A spraying drone needs a tank for 10 L of crop chemical, with air space, slung between its legs; 3,000 a year.

Datum: the craft's centre at ground level; x forward, y left, z up, in mm.

- Four M6 bolts in 9 mm sleeves, at (±67, ±140), hang it from lugs whose undersides are at z = 222.
- A battery of 192 x 156 mm and 4 kg stands above, centred at x = -14. Its plate has M4 screws at (-122, ±45) and (94, ±45), and the battery needs guiding sideways.
- A pump plate hangs below, on M4 screws at (-70, ±18) and (36, ±18).
- A separate filler neck with a 100 mm spigot leans 10 degrees forward. It sits on a 3 mm flange, whose upper face has its middle at (245, 0, 310).
- An outlet boss of 18 mm diameter drains the lowest point, at x = 122.
- Room: x -240 to 340, z 90 to 345; y ±175 up to z = 222 and ±127 above, where the legs lean in.
- Landings reach 3 g.

One hollow body must hold liquid, carry a battery and hang from four bolts. Rotational moulding makes it in one piece, with modest tooling, in HDPE that resists the chemicals. The wall is 3 mm.

The body is faceted and narrows to a keel at z = 132, so liquid runs to the middle. A sump goes down to z = 104 for the outlet. The nose rises into a bowl under the filler.

Side ledges, 32 mm thick, reach out to y = ±164 for the bolts. They are hollow, so each bolt has a moulded tunnel, 10.5 mm at its waist, in which the sleeve takes the preload. Four pillars on the flanks rise to z = 326. They stiffen the sides and guide the battery.

The mould can't form threads, so the tank has plain holes for welded bosses: eight of 10 mm, one of 18 mm and the 100 mm filler hole. There are no baffles; slosh, and the ledges at 3 g, are to be tested.

The model, in build123d:

```python
"""Tank."""

import math
from build123d import *

Z = Vector(0, 0, 1)
UP = (Align.CENTER, Align.CENTER, Align.MIN)
BOTH = (-1, 1)
LEG_X, SPLAY = 67, 20
SKID_Y = 265
FOAM_D = 34
SKID_Z = FOAM_D / 2
CLAMP_REACH = 50
TANK_WALL, TANK_R, TANK_BLEND = 3, 10, 1.5
TANK_TOP, TANK_BELT, TANK_KEEL = 298, 206, 132
TANK_CORNERS = {  # left side; the widths are set for 10 litres and an air space
    "tail": (-212, 46, TANK_BELT), "rear": (-105, 116, TANK_BELT), "front": (130, 116, TANK_BELT), "nose": (272, 50, 271),
    "deck tail": (-190, 44, TANK_TOP), "deck rear": (-98, 102, TANK_TOP), "deck front": (130, 102, TANK_TOP),
    "keel rear": (-138, 30, TANK_KEEL), "keel front": (168, 30, TANK_KEEL)}
TANK_CHIN = (298, 250)
LEDGE_T = 32
LEDGE_Y = 164
LEDGE_X = (-92, 92)
TUNNEL_D = 10.5
LEDGE_TOP = TANK_BELT + LEDGE_T / 2
SHOULDER_Z, SHOULDERS = 326, [(-104, -84, -58, -34), (36, 66, 104, 120)]  # x of foot, top, top and foot; the first foot is set 6 mm further back
NECK_AT = (245, 0, 310)
NECK_LEAN = 10
NECK_FLANGE = 3
NECK_HOLE = 100
BOWL_R, BOWL_DROP = 64, 34
SUMP_X, SUMP_Z, OUTLET_HOLE = 122, 104, 18
INSERT_D = 10
DECK_INSERTS = [(x, s * 45) for x in (-122, 94) for s in BOTH]
KEEL_INSERTS = [(x, s * 18) for x in (-70, 36) for s in BOTH]


def tan(angle):
    return math.tan(math.radians(angle))


def leg_y(z):
    return SKID_Y - (z - SKID_Z) * tan(SPLAY)


def spot(place, x=0, y=0, z=0):
    """A point of a placed piece, in the craft's frame."""
    return list((place * Pos(x, y, z)).position)


def way(place, direction):
    return list((place * Pos(direction)).position - place.position)


TANK_BOLTS = [(a * LEG_X, s * (leg_y(LEDGE_TOP) - CLAMP_REACH)) for s in BOTH for a in BOTH]
NECK = Pos(NECK_AT) * Rot(0, NECK_LEAN, 0)


def rod(at, direction, d, length, draft=0, mode=Mode.ADD):
    """A round boss from a point; it narrows by its draft."""
    with Locations(Plane(at, z_dir=direction)):
        if draft:
            Cone(d / 2, d / 2 - length * tan(draft), length, align=UP, mode=mode)
        else:
            Cylinder(d / 2, length, align=UP, mode=mode)


def bore(at, direction, d, length, draft=0):
    rod(at, direction, d, length, draft, Mode.SUBTRACT)


def figure(points, plane=Plane.XY, radius=0):
    """A polygon with rounded corners that faces along its plane's normal."""
    turn = sum(a[0] * b[1] - b[0] * a[1] for a, b in zip(points, [*points[1:], points[0]]))
    with BuildSketch(plane) as sketch:
        Polygon(*(points if turn > 0 else points[::-1]), align=None)
        if radius:
            fillet(sketch.vertices(), radius)
    return sketch.sketch


def faceted(facets, inside, radius, wall):
    """A convex body with rounded edges, bounded by planes through three points each."""
    with BuildPart() as form:
        with Locations(inside):
            Box(900, 900, 900)
        for a, b, c in ([Vector(p) for p in facet] for facet in facets):
            normal = (b - a).cross(c - a)
            split(bisect_by=Plane(a, z_dir=normal * normal.dot(a - Vector(inside))).offset(-radius), keep=Keep.BOTTOM)
        offset(amount=radius - wall, kind=Kind.ARC)
    return form.part


def across(a, b):
    """A facet that runs straight across the craft through two points of (x, z)."""
    return (a[0], 0, a[-1]), (b[0], 0, b[-1]), (a[0], 1, a[-1])


def along(a, b):
    """A facet that runs straight along the craft through two points of (y, z)."""
    return (0, *a[-2:]), (0, *b[-2:]), (1, *a[-2:])


def paired(facets):
    return [[(x, s * y, z) for x, y, z in facet] for facet in facets for s in BOTH]


def tank_form(wall=0):
    """The tank's outside, or with a wall its inside."""
    c = TANK_CORNERS
    flat = lambda z: across((0, z), (1, z))
    hull = [flat(TANK_TOP), flat(TANK_KEEL), across(c["tail"], c["deck tail"]), across(c["tail"], c["keel rear"]), across(c["keel front"], TANK_CHIN),
            across(TANK_CHIN, (c["nose"][0], TANK_TOP)),
            *paired([along(c["rear"], c["deck rear"]), along(c["rear"], c["keel rear"]), (c["tail"], c["rear"], c["deck tail"]), (c["tail"], c["rear"], c["keel rear"]),
                     (c["front"], c["nose"], c["deck front"]), (c["front"], c["nose"], c["keel front"])])]
    ledge = [flat(LEDGE_TOP), flat(LEDGE_TOP - LEDGE_T), *paired([along((LEDGE_Y, 0), (LEDGE_Y, 1))]), across((-135, 0), (-135, 1)), across((135, 0), (135, 1)),
             *paired([((x, LEDGE_Y, 0), (x, LEDGE_Y, 1), (1.4 * x, c["rear"][1], 0)) for x in LEDGE_X])]
    bowl = [(-20, -80), (20, -80), (BOWL_R + 1, -BOWL_DROP - 3), (BOWL_R - 4, -NECK_FLANGE), (-20, -NECK_FLANGE)]
    sump = [(-20, SUMP_Z), (19, SUMP_Z), (28, TANK_KEEL + 12), (-20, TANK_KEEL + 12)]
    with BuildPart() as form:
        add(faceted(hull, (0, 0, TANK_BELT), TANK_R, wall))
        add(faceted(ledge, (0, 0, TANK_BELT), 14, wall))
        fillet(form.edges(Select.NEW), TANK_BLEND + wall)
        for x0, x1, x2, x3 in SHOULDERS:  # pillars that stiffen the sides and guide the battery in
            foot = TANK_BELT - 6
            shoulder = faceted([flat(SHOULDER_Z), flat(foot), across((x0 - 6, foot), (x1, SHOULDER_Z)), across((x3, foot), (x2, SHOULDER_Z)),
                                along((128, foot), (110, SHOULDER_Z)), along((48, foot), (91, SHOULDER_Z))], ((x1 + x2) / 2, 100, TANK_TOP), 8, wall)
            add([shoulder, shoulder.mirror(Plane.XZ)])
            fillet(form.edges(Select.NEW), TANK_BLEND + wall)
        for place, profile in ((NECK, bowl), (Pos(SUMP_X, 0, 0), sump)):
            with BuildSketch(Plane(place * Plane.XZ.location)):
                add(figure(profile, radius=5))
                if wall:
                    offset(amount=-wall)
                split(bisect_by=Plane.YZ)
            revolve(axis=Axis(place.position, way(place, Z)))
            fillet(form.edges(Select.NEW), TANK_BLEND + wall)
        for x, y in TANK_BOLTS:  # waisted tunnels for the bolts, walled like the rest
            for s in BOTH:
                bore((x, y, TANK_BELT), Z * s, TUNNEL_D + 2 * wall, LEDGE_T / 2, -NECK_LEAN - 1)
    return form.part


with BuildPart() as tank:
    add(tank_form())
    add(tank_form(TANK_WALL), mode=Mode.SUBTRACT)
    bore(spot(NECK, z=-NECK_FLANGE), way(NECK, -Z), NECK_HOLE, TANK_WALL + 1)
    bore((SUMP_X, 0, SUMP_Z), Z, OUTLET_HOLE, TANK_WALL + 1)
    for x, y in DECK_INSERTS:
        bore((x, y, TANK_TOP), -Z, INSERT_D, TANK_WALL + 1)
    for x, y in KEEL_INSERTS:
        bore((x, y, TANK_KEEL), Z, INSERT_D, TANK_WALL + 1)

result = tank.part
```
